Covering the outside of a robot's wheel, this disc hides and protects the screws that hold the wheel, and it is the surface that people see first. Zero is the rim's flat outer face, 210 mm across, which has four M4 threads on a 124 mm circle, 6 mm deep. The tyre's bore, also 210 mm, runs on for 13 mm beyond that face, then opens to 214 mm up to 16 mm; its side wall ends at 18 mm, and the disc must not stand out further. The tyre is bonded to the rim only, so its free edge needs backing. The disc turns at up to 110 rpm, meets kerbs, grit and rain, and comes off whenever the wheel does. We need 200 a year.

Seen from the side the wheel is mostly this disc, so I turn it from a round of 6061-T6, mill a pattern into its face and polish it.

It is 16 mm thick, 2 mm inside the tyre's side wall, so the rubber meets a kerb first. Its body, 208 mm across, stands 1 mm inside the tyre's free bore and backs the rubber when it is pressed in. An outer lip of 212.8 mm overlaps the tyre's edge by 1.4 mm, with 0.5 mm between them, and keeps it from creeping outward.

The face is dished by 3 mm and cut 6 mm deeper between four raised frames. In each frame a pocket goes down to a 3 mm floor, where an M4 screw sits out of harm's way. Four screws free the disc.

The disc weighs about 0.8 kg, a good part of it in the 7 mm left behind the pattern. Hollowing its back would be the way to lighten it.

The part in build123d (millimetres):

```python
"""Wheel face. The rim's outer face, zero in the brief, lies at z = 78 here, and z points outward."""

import math
from build123d import *

CLEAR = {2.5: 2.9, 3: 3.4, 4: 4.5, 5: 5.5, 6: 6.6, 8: 9}


def circle_of(radius, count, start=0):
    return [(radius * math.cos(math.radians(start + 360 * k / count)), radius * math.sin(math.radians(start + 360 * k / count))) for k in range(count)]


def corners_of(u, v, about=(0, 0)):
    return [(about[0] + a * u, about[1] + b * v) for a, b in ((1, 1), (-1, 1), (-1, -1), (1, -1))]


def both(points):
    """Points and their mirror images across u = 0; half an outline gives the whole."""
    return [*points, *((-p[0], *p[1:]) for p in points[::-1] if p[0])]


RIM_FACE = 78
WHEEL_FACE = 94
RIM_SEAT = 105
RIM_LIP = 107
WHEEL_DISC = [(0, RIM_FACE), (RIM_SEAT - 1, RIM_FACE, 0.5), (RIM_SEAT - 1, WHEEL_FACE - 2.5), (RIM_LIP - 0.6, WHEEL_FACE - 2.5), (RIM_LIP - 0.6, WHEEL_FACE, 1), (100, WHEEL_FACE), (97, WHEEL_FACE - 3), (0, WHEEL_FACE - 3)]
FACE_BOLTS = circle_of(62, 4)
FACE_STUDS = circle_of(68, 4, 45)
FACE_FLOOR = 81
FACE_FRAME = both([(23, 32), (47, 56), (47, 110)])
FACE_POCKET = both([(19, 42, 4), (37, 60, 4), (37, 83, 4), (14, 90, 4)])
FACE_RIB = corners_of(1.5, 10, (0, 46))
XY = Plane.XY
XZ = Plane.XZ
CUT, KEEP = Mode.SUBTRACT, Mode.INTERSECT
MIDDLE = [(0, 0)]


def shape(points):
    """A polygon; a third number rounds that corner."""
    with BuildSketch(mode=Mode.PRIVATE) as sketch:
        Polygon(*(p[:2] for p in points), align=None)
        for radius in {p[2] for p in points if len(p) > 2}:
            fillet([v for v in sketch.vertices() if any(p[2:] == (radius,) and math.dist(p[:2], (v.X, v.Y)) < 1e-6 for p in points)], radius)
    return sketch.sketch


def discs(diameter, at=MIDDLE):
    with BuildSketch(mode=Mode.PRIVATE) as sketch:
        with Locations(*at):
            Circle(diameter / 2)
    return sketch.sketch


def joined(first, *others, less=(), within=None, blend=0, inside=True):
    """Sketches united, less others; blend rounds the sharp corners that a cutter has to stand in: those of a pocket, or with inside=False those round a boss."""
    with BuildSketch(mode=Mode.PRIVATE) as sketch:
        for one in (first, *others):
            add(one)
        for one in less:
            add(one, mode=CUT)
        if within:
            add(within, mode=KEEP)
        if blend:
            sharp = []
            for corner in sketch.vertices():
                rays = [e.tangent_at(0) if (e @ 0 - corner.center()).length < 1e-4 else -e.tangent_at(1) for e in sketch.edges() if min((e @ t - corner.center()).length for t in (0, 1)) < 1e-4]
                if len(rays) == 2 and (rays[0] + rays[1]).length > 0.05 and any(f.is_inside(corner.center() + (rays[0] + rays[1]).normalized() * 0.1) for f in sketch.faces()) == inside:
                    sharp.append(corner)
            fillet(sharp, blend)
    return sketch.sketch


def slab(sketch, z0, z1, plane=XY, mode=Mode.ADD, taper=0):
    sketch = shape(sketch) if isinstance(sketch, list) else sketch
    return extrude(plane.offset(z0).location * sketch, amount=abs(z1 - z0), dir=plane.z_dir * math.copysign(1, z1 - z0), taper=taper, mode=mode)


def holes(diameter, z0, z1, at=MIDDLE, plane=XY):
    slab(discs(diameter, at), z0, z1, plane, CUT)


def chamfered(profile):
    """A turned profile with its chamfers worked out."""
    points = []
    for before, point, after in zip(profile[-1:] + profile, profile, profile[1:] + profile[:1]):
        if len(point) < 3:
            points.append(point)
            continue
        for other in (before, after):
            share = point[2] / math.dist(point[:2], other[:2])
            points.append(tuple(a + (b - a) * share for a, b in zip(point[:2], other)))
    return points


def turned(profile, at=MIDDLE, plane=XY, mode=Mode.ADD):
    solid = revolve(XZ.location * (shape(chamfered(profile)) if isinstance(profile, list) else profile), Axis.Z, mode=Mode.PRIVATE)
    add([plane.location * Pos(*p) * solid for p in at], mode=mode)


def quartered(points):
    """An outline and its three copies at right angles."""
    return [[(*((u, v), (-v, u), (-u, -v), (v, -u))[k], *radius) for u, v, *radius in points] for k in range(4)]


dish, top = WHEEL_DISC[-2]
with BuildPart() as face:
    turned(WHEEL_DISC)
    slab(joined(discs(2 * dish), less=[shape(frame) for frame in quartered(FACE_FRAME)], blend=3.2), top, top - 6, mode=CUT)
    for pocket, rib, bar, notch in zip(quartered(FACE_POCKET), quartered(FACE_RIB), quartered(corners_of(24, 7, (0, 74))), quartered(corners_of(2.6, 12, (0, 36)))):
        slab(joined(shape(pocket), less=[shape(rib)], blend=2.2), FACE_FLOOR, FACE_FLOOR + 4, mode=CUT)
        slab(pocket, FACE_FLOOR + 4, top - 3, mode=CUT)
        slab(pocket, top - 3, top, mode=CUT, taper=-45)
        slab(bar, FACE_FLOOR, FACE_FLOOR + 4, taper=45)
        slab(notch, top, top - 4, mode=CUT)
    slab(both([(17, 25.5), (25.5, 17), (25.5, -17), (17, -25.5)]), top - 6, top - 3, taper=45)
    holes(5, top - 6, top - 9, FACE_STUDS)
    holes(CLEAR[4], FACE_FLOOR, RIM_FACE, FACE_BOLTS)

result = face.part
```
